On the corridor door, two lift latches hold the free edge. Each needs a base that carries its lever's pivot and stops the lever at both ends of its travel.

Seen from the corridor, with the pivot axis as datum, the lever's nose points left and its handle pulls 72 mm to the right. Lifting it turns the lever 60° and the nose swings down. The lever is 5.5 mm thick and runs 1.5 mm in front of the base. It is 24 mm wide at the pivot and for 40 mm along the handle side, and 10 mm at the nose. The pivot has an M8 x 1 thread, 10.5 mm long, and must not unscrew in use.

The door's border is 51 mm wide and ends 14 mm left of the axis, its last 3 mm rounded off. Two M4 screws come through it from behind, 9 mm right of the axis and 10 mm above and below, and reach 7 mm out of the door.

A hand may load the handle with 200 N, all on one latch. If it pulls outward, a catch holds the nose with 200 N, 23 mm left of the axis. Isopropanol is used daily. Yearly quantity: 400.

At 400 a year a casting die isn't justified, so the base is milled from C360 brass, which cuts easily, and chromed against wear and wiping.

It is a block of 50 x 32 x 11 mm, within the door's border. The 11 mm takes the whole pivot thread. The two M4 holes are blind, 8.2 mm deep, so the front stays closed. A third M4 hole runs down from the top edge to the pivot, for a set screw that locks it.

A lug 6 mm high along the lower edge makes both stops. At rest the lever lies on its right end, 25 to 37 mm from the axis. Its left end is slanted to meet the nose squarely at 60°.

With 200 N pressing down on the handle, the lug's right end takes up to 576 N (200 x 72 / 25). Its root, 4 mm thick, sees about 68 MPa over 12 mm of length. At full lift the nose bears on the left end only 12 mm from the axis, so 200 N square to the lever puts up to 1200 N there (200 x 72 / 12). Half of that pushes across the lug, whose root is 3 mm thick here. The nose touches only the lug's end, so the load spreads over just 5.5 mm or so of length: about 270 MPa (600 x 3.75 / (5.5 x 3 x 3 / 6)). Half-hard C360 yields at about 310 MPa, which leaves little in hand, so a sample must first take 200 N at full lift without a lasting bend. A 200 N pull outward loads the two screws with about 475 N each, levered over the end of the door's flat, 11 mm left of the axis ((200 x 83 + 200 x 12) / 20 / 2).

The model, in build123d:

```python
"""Rear latch base. The origin is on the pivot axis, at the door's face; seen from the corridor, +x points left and +y down."""

from math import cos, radians, tan
from build123d import *

CORE_RIGHT = 412
PIVOT_X = 421
LIFT = 60
BASE_X, BASE_H, BASE_T, BASE_R, LUG = (-37, 13), 32, 11, 3, 6
BASE_SCREWS = [(CORE_RIGHT - PIVOT_X, v) for v in (-10, 10)]
BASE_TAP = 8.2
HUB = 12
NOSE = 5
PIVOT_M = 8
ON = (Align.CENTER, Align.CENTER, Align.MIN)


def outline(*points):
    with BuildSketch() as sketch:
        with BuildLine():
            Polyline(*points, close=True)
        make_face()
    return sketch.sketch


def span(u0, u1, v0, v1):
    return outline((u0, v0), (u1, v0), (u1, v1), (u0, v1))


def lug_points():
    """The lever rests on this lug, and its nose meets the slanted end at full lift."""
    def nose_edge(y):
        return (-y - NOSE / cos(radians(LIFT))) / tan(radians(LIFT)), y
    return [(BASE_X[0], -HUB), (BASE_X[0] + 12, -HUB), nose_edge(-HUB - 1), nose_edge(-BASE_H / 2), (BASE_X[0], -BASE_H / 2)]


def make_front_latch_base():
    with BuildPart() as base:
        with BuildSketch() as plan:
            add(span(*BASE_X, -BASE_H / 2, BASE_H / 2))
            fillet(plan.vertices(), BASE_R)
        extrude(amount=BASE_T)
        with BuildSketch(Plane.XY.offset(BASE_T)):
            add(outline(*lug_points()))
            add(plan.sketch, mode=Mode.INTERSECT)
        extrude(amount=LUG)
        Hole(PIVOT_M / 2)
        with Locations(*BASE_SCREWS):
            Cylinder(4 / 2, BASE_TAP, align=ON, mode=Mode.SUBTRACT)
        with Locations(Pos(0, BASE_H / 2, BASE_T / 2) * Rot(-90, 0, 0)):
            Hole(4 / 2, BASE_H / 2)  # for the set screw that locks the pivot
    return base.part


result = mirror(make_front_latch_base(), Plane.XZ)
```
